Each float of our inflatable boat has a carrying handle on top, and something must spread its pull into the skin. The float is an airtight coated-fabric cylinder of 115 mm outer radius.

The handle is 25 mm webbing that runs along the float. Measured from its centre, its two flat feet lie from 75 to 99 mm fore and aft. Other fittings leave the top of the float free from 146 mm ahead of the handle's centre to 217 mm aft of it, and 45° down either side.

Reckon with 120 N upward on the handle when the boat is snatched off a bank. The float is also rolled up wet, and must stay airtight for years. Quantity: 80 a year.

Stitches hold webbing well but would leak in the float. So the handle is sewn to a separate piece of PVC-coated fabric first, and that piece is then glued down. No needle passes through the float's skin.

The patch covers 76 x 360 mm seen from above and is knife-cut flat from 0.7 mm cloth, drawn 1.5 mm thick. It leaves 25 mm of glued cloth on each side of the webbing. Lengthwise it uses nearly all the free skin, from 145 mm ahead to 215 mm aft, so there is at least 46 mm beyond either foot. Glue fails by peeling from an edge, and these margins keep the edges away from the pull.

Over some 27,000 mm², 120 N averages 0.0044 MPa, but thin cloth doesn't spread a pull so evenly: most of it comes under the two feet. Over their 2 x 25 x 24 = 1,200 mm² it is 0.1 MPa, and more at their inner ends, where the webbing rises. There above all the glue must be sound.

The corners are rounded to 20 mm, because a square corner lifts first when the float is rolled.

CAD program (FreeCAD, mm):

```python
"""Handle patch, as it lies on the float. The origin is on the float's axis, under the patch's middle, which is 35 mm aft of the handle's centre; y points aft, z up."""

import FreeCAD as App
import Part
from FreeCAD import Vector

HULL_R = 115
FABRIC = 1.5
HANDLE_PATCH_W = 76
HANDLE_PATCH_L = 360
HANDLE_PATCH_R = 20


def patch(radius, angle, length, thickness=FABRIC):
    """A rectangle of fabric on the float's cylinder, about its axis, centred on +z."""
    section = Part.Face(Part.makePolygon([
        Vector(0, -length / 2, radius),
        Vector(0, length / 2, radius),
        Vector(0, length / 2, radius + thickness),
        Vector(0, -length / 2, radius + thickness),
        Vector(0, -length / 2, radius),
    ]))
    start = section.rotated(Vector(0, 0, 0), Vector(0, 1, 0), -angle / 2)
    return start.revolve(Vector(0, 0, 0), Vector(0, 1, 0), angle)


outline = Part.makeBox(HANDLE_PATCH_W, HANDLE_PATCH_L, 2 * HULL_R,
                       Vector(-HANDLE_PATCH_W / 2, -HANDLE_PATCH_L / 2, 0))
corners = [e for e in outline.Edges if e.BoundBox.ZLength > HULL_R]
outline = outline.makeFillet(HANDLE_PATCH_R, corners)

piece = patch(HULL_R, 45, HANDLE_PATCH_L + 10).common(outline)

result = piece
Part.show(result)
```
